Cleaning solution is poured from a bucket into a tank opening 230 mm wide and 62 deep with 16 mm corners, and this cover keeps dirt out of it and splashes in. Measured from the opening's centre on the tank's flat top, the tank's front face lies 52 mm ahead; it is crowned to a 900 mm radius and slopes forward as it falls, 15° from square. A wall stands 37 mm behind, with side walls at ±121 there that widen to ±143 a further 70 mm forward. The cover must lift off with one wet hand, stay tied to the tank by a 2 mm cord, and let in air while a pump draws 2.4 L a minute; we need 3,000 yearly.

A loose cover is quickest with a bucket in the other hand, so it needs no hinge or latch, only a shape that locates itself. I injection mould it in polypropylene, 3 mm thick.

A tray 40 mm deep drops into the opening. It has about 1 mm of play at the top and tapers to 4 mm at its floor, so it finds its way in. Without a seal, air gets past it: the pump needs only 40 cm³ a second.

The top plate is 282 mm wide and narrows to 232 at the back to follow the side walls. At the front a skirt 36 mm deep follows the tank's crowned, sloping face, with a gap of about 1.4 mm.

In the skirt's middle an arch bulges out and is cut away below. It leaves about 7 mm behind its edge for fingertips. A 4 mm hole in the tray's floor takes the cord.

The part in CadQuery (millimetres):

```python
"""Fill cover. The origin lies in the plane of the tank's flat top, 168 mm ahead of the opening's centre; y runs back and z up."""

import cadquery as cq
from math import cos, radians, sin

RIGHT = (1, 0, 0)


def facing(origin, elevation):
    """A plane that looks forward, and up by the elevation."""
    return cq.Plane(origin, RIGHT, (0, -cos(radians(elevation)), sin(radians(elevation))))


BIB_R = 900
MOUTH = (230, 62, 16)  # length, width and corner of the fill opening
MOUTH_Y, COVER_X, COVER_T, SKIRT_H, TRAY_H = 168, 141, 3, 36, 40
COVER_PLAN, SKIRT = [(COVER_X, 80), (COVER_X, 132), (116, 202)], facing((0, 111.5, 0), 15)


def mirrored(points):
    return points + [(-x, y) for x, y in reversed(points)]


TETHER = (70, MOUTH_Y)


def cover_front(wall=0):
    """All behind the fill cover's crowned skirt and its finger arch."""
    radius = BIB_R + 4.5
    crown = cq.Workplane("XZ", origin=(0, 200, -radius)).circle(radius - wall).extrude(400)
    arch = cq.Solid.makeCone(
        99 - 1.4 * wall, 83 - 0.4 * wall, 16 - wall, cq.Vector(0, -94, -10), cq.Vector(0, 0, 1)
    )
    front = crown.union(cq.Workplane(obj=arch))
    return cq.Workplane(obj=front.val().moved(cq.Location(SKIRT)))


def cover_tray(wall=0):
    """A flared recess with a rounded floor."""
    length, width, corner = MOUTH
    depth = TRAY_H + 2 + wall

    def section(less):
        return (
            cq.Sketch()
            .rect(length - 2 * less, width - 2 * less)
            .vertices()
            .fillet(corner - less)
        )

    return (
        cq.Workplane("XY", origin=(0, MOUTH_Y, wall - TRAY_H))
        .placeSketch(
            section(4 + wall),
            section(0.8 + wall).moved(cq.Location(cq.Vector(0, 0, depth))),
        )
        .loft(ruled=True)
        .faces("<Z")
        .edges()
        .fillet(6 - wall)
    )


plate = (
    cq.Workplane("XY")
    .polyline(mirrored(COVER_PLAN))
    .close()
    .extrude(COVER_T)
    .edges("|Z")
    .fillet(6)
)

finger_arch = cq.Workplane(SKIRT).workplane(offset=-20).center(0, -116).circle(90).extrude(40)
skirt = (
    cq.Workplane("XZ", origin=(0, 80, 0))
    .polyline(mirrored([(COVER_X - 1, -SKIRT_H), (COVER_X, 0)]))
    .close()
    .extrude(-60)
    .cut(cover_front(COVER_T))
    .cut(finger_arch)
)

part = (
    plate.union(skirt)
    .intersect(cover_front())
    .union(cover_tray())
    .cut(cover_tray(COVER_T))
)
part = part.faces(">Z").edges().fillet(1.5)

# for the tether
tether_hole = cq.Workplane("XY", origin=(0, 0, -TRAY_H)).center(*TETHER).circle(2).extrude(4, both=True)

result = part.cut(tether_hole)
```
